Under the moving plate of a microscope stage, one side of the ball guide needs a member that sets the direction of travel and stops it at both ends. Take the middle of its upper inner edge as datum, x outward, y along the travel. The plate above has M3 threads at x 11, y ±18 and ±54, and 3.03 mm dowel holes at x 11, y ±27; a step in it starts at x 16.5. The 3 mm balls run at x −0.5, 3.15 mm down, on two 1 mm square wires 140 mm long. A fixed drive link, 24 mm wide and centred on y +4 at mid travel, passes below from 7 to 13 mm down, and must be met after 26.5 mm either way with up to 560 N. The guide has to be squared to another axis within 40 arcseconds at assembly. 300 a year, indoors.

A bar of 6061-T6, 16 x 150 x 6.5 mm, milled and anodised, fits inside the step with 0.5 mm to spare and clears the link below by 0.5 mm. The screw heads must not stand out there, so they sit in counterbores 3.2 mm deep.

The wires lie in the corners of a groove 3.5 mm high and 1.25 mm deep. Threaded holes through the bar near its ends take screws that close the groove.

The dowels are pressed into the bar and have 0.03 mm of play in the plate. Over 54 mm that lets the bar turn 0.03/54, or 115 arcseconds either way, before the screws are tightened. The dowels alone therefore miss the 40 arcseconds allowed. At assembly the bar's inner face must be set with a square and a dial indicator to the other axis, within 0.027 mm over 140 mm, and checked again once the screws are tight.

Two reamed holes at y −37 and 45 take 5 mm steel pins as end stops. With 3.5 mm standing out, the link's push acts about 2 mm below the bar: 560 × 2 = 1,120 N mm, or 91 MPa in the pin.

CAD program (FreeCAD, mm):

```python
"""Fixed rail."""

import FreeCAD as App
import Part
from FreeCAD import Vector

HALF_DEPTH = 75
MIDDLE_BOTTOM = -15.5
BASE_TOP, BASE_THICK = -15.9, 5.5
Y_TRAVEL = 50
OVERTRAVEL = 1.5  # from limit switch to hard stop
Y_REACH = Y_TRAVEL / 2 + OVERTRAVEL
Y_ROW, Y_ROW_Z = 88.5, BASE_TOP - BASE_THICK / 2
GUIDE_GAP, GROOVE, GROOVE_DEPTH = 1, 3.5, 1.25
Y_RACE = 140
RAIL_WIDTH, RAIL_THICK, RAIL_SCREW_X, RAIL_SCREW_PITCH, RAIL_DOWEL_SPANS, RAIL_COUNTERBORE = 16, 6.5, 100, 36, (54, 72), 3.2
RAIL_INNER = Y_ROW + GUIDE_GAP / 2
DOWEL = 3
END_SCREW, END_SCREW_LENGTH, END_SCREW_SEAT = 2.5, 12, 4.7  # close the ends of the outer grooves
STOP_PIN = 5
STOP_MOUTH = 5.4
PRESS = -0.03
MOUTH = 0.6
DOWEL_PRESS = DOWEL + PRESS
DOWEL_MOUTH = DOWEL + MOUTH
Y_RACE_END = (Y_RACE + DOWEL) / 2
Y_NUT = 75
BRACKET_LENGTH = 16
LINK_WIDTH = 24
LINK_SHIFT = (LINK_WIDTH - BRACKET_LENGTH) / 2
LINK_Y = Y_NUT + LINK_SHIFT - HALF_DEPTH
CLEAR = {2: 2.4, 2.5: 2.9, 3: 3.4, 4: 4.5}
MINUS_X = Vector(-1, 0, 0)
UP = Vector(0, 0, 1)
DOWN = Vector(0, 0, -1)
SIDES = (-1, 1)


def holes(at, along, d, depth, counterbore=None, countersink=None):
    """Like holes in one face, with a counterbore (d, depth) or a countersink (d)."""
    cutters = []
    for point in at:
        cutter = Part.makeCylinder(d / 2, depth, point, along)
        if counterbore:
            cutter = cutter.fuse(Part.makeCylinder(counterbore[0] / 2, counterbore[1], point, along))
        elif countersink:
            # 90 degree countersink
            cutter = cutter.fuse(Part.makeCone(countersink / 2, 0, countersink / 2, point, along))
        cutters.append(cutter)
    return cutters


def row(count, pitch):
    """Evenly spaced places about zero."""
    return [(k - (count - 1) / 2) * pitch for k in range(count)]


def slab(x0, x1, y0, y1, z0, z1):
    """A box between six faces."""
    return Part.makeBox(x1 - x0, y1 - y0, z1 - z0, Vector(x0, y0, z0))


RAIL_SCREWS, RAIL_DOWELS = row(4, RAIL_SCREW_PITCH), [row(2, span) for span in RAIL_DOWEL_SPANS]
Y_ENDS = row(2, 2 * Y_RACE_END)
Y_STOPS = [LINK_Y + s * (Y_REACH + (LINK_WIDTH + STOP_PIN) / 2) for s in SIDES]


def end_screw_holes(at, along, wall, groove):
    """Holes through a wall into its race groove; with its head seated, a screw's tip is level with the groove's mouth."""
    return holes(at, along, END_SCREW, wall - groove, counterbore=(END_SCREW_SEAT, wall - END_SCREW_LENGTH))


RAIL_HOLE_X, RAIL_ROW_Z = RAIL_SCREW_X - RAIL_INNER, Y_ROW_Z - MIDDLE_BOTTOM
screw_holes = holes([Vector(RAIL_HOLE_X, y, -RAIL_THICK) for y in RAIL_SCREWS], UP, CLEAR[3], RAIL_THICK, counterbore=(6, RAIL_COUNTERBORE))
dowel_holes = holes([Vector(RAIL_HOLE_X, y, 0) for y in RAIL_DOWELS[0]], DOWN, DOWEL_PRESS, RAIL_THICK, countersink=DOWEL_MOUTH)
stop_pin_holes = holes([Vector(RAIL_HOLE_X, y, -RAIL_THICK) for y in Y_STOPS], UP, STOP_PIN + PRESS, RAIL_THICK, countersink=STOP_MOUTH)
race_end_holes = end_screw_holes([Vector(RAIL_WIDTH, y, RAIL_ROW_Z) for y in Y_ENDS], MINUS_X, RAIL_WIDTH, GROOVE_DEPTH)

strip = slab(0, RAIL_WIDTH, -HALF_DEPTH, HALF_DEPTH, -RAIL_THICK, 0)
strip = strip.cut(slab(0, GROOVE_DEPTH, -HALF_DEPTH, HALF_DEPTH, RAIL_ROW_Z - GROOVE / 2, RAIL_ROW_Z + GROOVE / 2))
for cutter in screw_holes + dowel_holes + stop_pin_holes + race_end_holes:
    strip = strip.cut(cutter)

result = strip.removeSplitter()
Part.show(result)
```
